A drone's V-tail steers with a hinged surface on each panel. This is the upper shell of the right one; a flat floor plate closes it from below. Datum: inner end of the hinge line, on the panel's underside; x aft, square to the hinge; y outboard; z up into the panel; millimetres.

- Length along the hinge 249; chord 53 at the inner end, 36 at the outer. The ends run fore and aft, 13° off square.
- Continue the panel's upper surface, 8.8 high at the hinge's inner end and 6.4 at its outer end.
- Swing 28° up and 20° down about x 0, z 0.9.
- The fixed upper skin, 0.8 thick, stops at x −0.2 at the inner end and x −0.4 at the outer.
- The floor plate starts at x 0.8; its inner face is at z 0.8. It carries the horn and the hinge, a fabric strip 0.15 thick that lies on its inner face back to x 7.
- Air load: 0.06 N m about the hinge.
- Quantity: 200 a year.

The hinge lies at the bottom, so the top of the surface moves forward as the trailing edge rises. A plain wedge would run into the fixed skin. I therefore step the nose: a low front part swings under the skin's lip with about 1 mm to spare, and the full-height top starts only 6.7 mm behind the hinge at the inner end and about 5.4 mm at the outer. At 28° up it still stays about 3 mm clear of the lip.

The shell is PC, formed with a 0.8 mm wall. With the floor plate bonded on it becomes a closed box, which is stiff in twist, and 0.06 N m is a small load for it.

Everything is shaped to leave the mould: the nose leans back by 4.5° and the ends lean in by 3°. The upper edges are rounded by 0.8 mm. The rim is flat, so one cut frees the piece. It sits 0.18 mm above the floor plate, which leaves room for glue; back to x 7 the hinge takes up 0.15 mm of that, so the glue there is only a 0.03 mm film.

The part in FreeCAD (millimetres):

```python
"""Right ruddervator."""

import math
import FreeCAD as App
import Part
from FreeCAD import Vector

SKIN = 0.8
BUTT = 0.18
DRAFT = 1.5
TAIL_DEPTH, TAIL_CREST, TAIL_FLAT = 0.049, 0.22, 0.30  # symmetric section with straight flanks
TAIL_ROOT = 36
TAIL = ((TAIL_ROOT, 1078, 1287), (285, 1183, 1327))  # span, leading edge, trailing edge
INNER, OUTER, UP = (53, 1235), (295, 1292), 28
HINGE_GAP = 1.6


def station(span):
    """Inner leading edge and chord at that span."""
    a, b = TAIL
    _, lead, trail = (p + (q - p) * (span - a[0]) / (b[0] - a[0]) for p, q in zip(a, b))
    return lead + SKIN, trail - lead - SKIN


def foil_height(span, x, side, out=0):
    """Height of the upper (1) or lower (-1) straight flank, so far outside the inner surface."""
    lead, chord = station(span)
    flank = TAIL_DEPTH / (1 - (TAIL_CREST + TAIL_FLAT) / 2)
    return side * (flank * (lead + chord - x) + out * math.hypot(1, flank))


def underside(span, x):
    return Vector(x, span, foil_height(span, x, -1, SKIN))


def hinge_place():
    """On the panel's flat underside at the hinge's inner end: x aft, y along the hinge, z into the panel."""
    start = underside(*INNER)
    line = underside(*OUTER) - start
    up = (underside(INNER[0], INNER[1] + 10) - start).cross(line)
    return App.Placement(start, App.Rotation(line.cross(up), line, up, "ZXY"))


def control_end(end, inset=0):
    """The slanted plane of a surface's inner (0) or outer (1) end, as a function of (x, z), with the chord and the depth along it."""
    local = hinge_place().inverse()
    span, x = (INNER, OUTER)[end]
    trail = sum(station(span))
    start, tail = (local.multVec(underside(span, v)) for v in (x, trail))

    def at(a, z):
        return Vector(a, start.y + (tail.y - start.y) * a / tail.x + (1 - 2 * end) * (inset + z * math.tan(math.radians(2 * DRAFT))), z)

    def depth(a):
        v = x + (trail - x) * a / tail.x
        return foil_height(span, v, 1, SKIN) - foil_height(span, v, -1, SKIN)

    return at, tail.x, depth


def control_body(wall, floor):
    """A wedge whose stepped nose wipes under the lip of the upper skin."""
    sections, swing = [], math.radians(UP)
    for end in (0, 1):
        at, chord, depth = control_end(end, wall)
        radius, step = depth(0) - SKIN - 0.9, depth(0) * math.tan(swing) + 2
        nose = [*(at(HINGE_GAP / 2 + wall + z * math.tan(math.radians(3 * DRAFT)), z) for z in (floor, radius - 0.3 - wall)),
                at(radius * math.sin(swing) + 0.6 + wall / 3, radius * math.cos(swing) - wall), at(step + wall / 3, depth(step) - wall)]
        top = [nose[-1], at(chord / 2, depth(chord / 2) - wall), at(chord, depth(chord) - wall)]
        back = [top[-1], at(chord, floor), *nose]
        spline = Part.BSplineCurve()
        spline.interpolate(top)
        sections.append(Part.Wire([spline.toShape(), *(Part.makeLine(a, b) for a, b in zip(back, back[1:]))]))
    return Part.makeLoft(sections, True, True)


def control_shell():
    shell = control_body(0, SKIN + BUTT)
    shell = shell.makeFillet(SKIN, [e for e in shell.Edges if e.CenterOfMass.z > 3 * SKIN])
    return shell.cut(control_body(SKIN, -0.5))


result = control_shell()
Part.show(result)
```
